- Joins a stepper motor to a sheet wall and houses the screw and nut that count its turns. The motor drives a variable capacitor in an RF matching box.
- Datum: the wall's face and the drive's level axis.
- Wall: four M4 clearance holes, 36 mm square. A plastic bush, 10 mm outside, sits on the axis through wall and mount.
- Motor: NEMA 23, face 100 mm from the wall, pilot 38.1 mm, holes 47.14 mm square, 0.7 kg.
- Screw, nut and stops go in sideways as one unit, 8 to 94 mm from the wall and 42 mm across.
- A 5 mm pin points up from the nut and must keep it from turning. It travels 11.9 mm each way from 45 mm off the wall.
- Two limit switches lie on top, one each side of the pin: M2 holes 9.5 mm apart, 16.7 mm from the pin's line, pairs centred 38.5 and 51.5 mm from the wall. Each needs 1 mm of adjustment toward or away from the pin.
- Stall torque: 0.91 N m.
- Room: 40 mm each side of the axis, 57 mm below.
- 600 a year.

Two parallel end plates, tied together and open at the sides, are what this drive needs. A slice of aluminium box tube already has that shape. The tube is 100 x 60 mm with 4 mm walls and lies across the drive; each mount is a 60 mm length sawn from it. That avoids welding, and hollowing out a solid block.

The 92 mm between the end plates takes the 86 mm screw, which slides in through an open side with its nut and stops. A 10 mm hole for the bush and a 38.2 mm bore for the motor's pilot lie on one axis and line up the drive. The M4 threads are cut straight into the end plates.

A slot in the top, 5.2 mm wide, guides the nut's pin. At stall the pin presses on it with 0.91/0.028 = 33 N. The round pin meets the slot's flat side along a 4 mm line, so the contact pressure is 0.418 × √(33 × 103 000/(4 × 2.5)) = 244 N/mm², where 103 000 N/mm² is the joint modulus of steel on aluminium. The tube's 6061-T6 yields at 276 N/mm² and bears that. The slot is 30.75 mm long, so the pin keeps 1 mm at each end and never stops there.

Short cross slots let each switch move 1 mm either way to set its trip point.

The model, in FreeCAD:

```python
"""Motor mount. z runs from the wall's face to the motor along the drive's level axis; y points up."""

import FreeCAD as App
import Part
from FreeCAD import Vector

PITCH = {2.5: 0.45, 3: 0.5, 4: 0.7, 5: 0.8, 6: 1, 20: 2.5}
PLAY = 0.2
MOUNT_L, MOUNT_W, MOUNT_T, MOUNT_GRID, SHAFT_HOLE = 100, 60, 4, 36, 10
MOTOR_GRID = 47.14
MOTOR_PILOT = 38.1
LEAD_D = 20
CAP_TURNS = 10
SWING = 180 * CAP_TURNS - 90  # degrees each way: the stops act a quarter turn inside the capacitor's own ends
NUT_Z = 45
FLAG_D = 5
PILOT_BORE = MOTOR_PILOT + 0.1
STROKE = SWING * PITCH[LEAD_D] / 360  # of the nut, each way
SLOT_L = 2 * STROKE + FLAG_D + 2
SWITCH_PITCH = 9.5
SWITCH_SLOT = 2.5
SWITCH_SHIFT = 2
SWITCH_X, SWITCH_PASS = STROKE - 5.4, 14.2  # the nut's pin passes over the switch's roller, which trips at 14.8 and bottoms below 14


def grid(dx, dy=0):
    return [(x, y) for x in (-dx / 2, dx / 2) for y in sorted({-dy / 2, dy / 2})]


def pos(x, y, z=0):
    return App.Placement(Vector(x, y, z), App.Rotation())


def rot(axis, angle):
    return App.Placement(Vector(0, 0, 0), App.Rotation(axis, angle))


MOUNT_TOP = pos(0, MOUNT_W / 2, NUT_Z) * rot(Vector(1, 0, 0), -90)
LIMITS = [MOUNT_TOP * rot(Vector(0, 0, 1), a) * pos(SWITCH_X, -FLAG_D / 2 - SWITCH_PASS) for a in (-90, 90)]


def rod(d, z0, z1, at=((0, 0),)):
    return [Part.makeCylinder(d / 2, z1 - z0, Vector(x, y, z0)) for x, y in at]


def block(w, h, z0, z1):
    return Part.makeBox(w, h, z1 - z0, Vector(-w / 2, -h / 2, z0))


def slot(centres, width, place):
    """Slot through the wall below the placement's XY plane, long along its Y."""
    r, c, z = width / 2, centres / 2, -MOUNT_T
    wire = Part.Wire([
        Part.Arc(Vector(r, c, z), Vector(0, c + r, z), Vector(-r, c, z)).toShape(),
        Part.LineSegment(Vector(-r, c, z), Vector(-r, -c, z)).toShape(),
        Part.Arc(Vector(-r, -c, z), Vector(0, -c - r, z), Vector(r, -c, z)).toShape(),
        Part.LineSegment(Vector(r, -c, z), Vector(r, c, z)).toShape(),
    ])
    return Part.Face(wire).extrude(Vector(0, 0, MOUNT_T)).transformed(place.toMatrix())


cuts = [block(MOUNT_W, MOUNT_W - 2 * MOUNT_T, MOUNT_T, MOUNT_L - MOUNT_T)]
cuts += rod(SHAFT_HOLE, 0, MOUNT_T)
cuts += rod(4, 0, MOUNT_T, grid(MOUNT_GRID, MOUNT_GRID))
cuts += rod(PILOT_BORE, MOUNT_L - MOUNT_T, MOUNT_L)
cuts += rod(4, MOUNT_L - MOUNT_T, MOUNT_L, grid(MOTOR_GRID, MOTOR_GRID))
cuts.append(slot(SLOT_L - FLAG_D - PLAY, FLAG_D + PLAY, MOUNT_TOP))  # keeps the nut from turning
for limit in LIMITS:  # each switch is set to trip a quarter turn before the stop at its end
    cuts += [slot(SWITCH_SHIFT, SWITCH_SLOT, limit * pos(x, y)) for x, y in grid(SWITCH_PITCH)]

result = block(MOUNT_W, MOUNT_W, 0, MOUNT_L)
for tool in cuts:
    result = result.cut(tool)
Part.show(result)
```
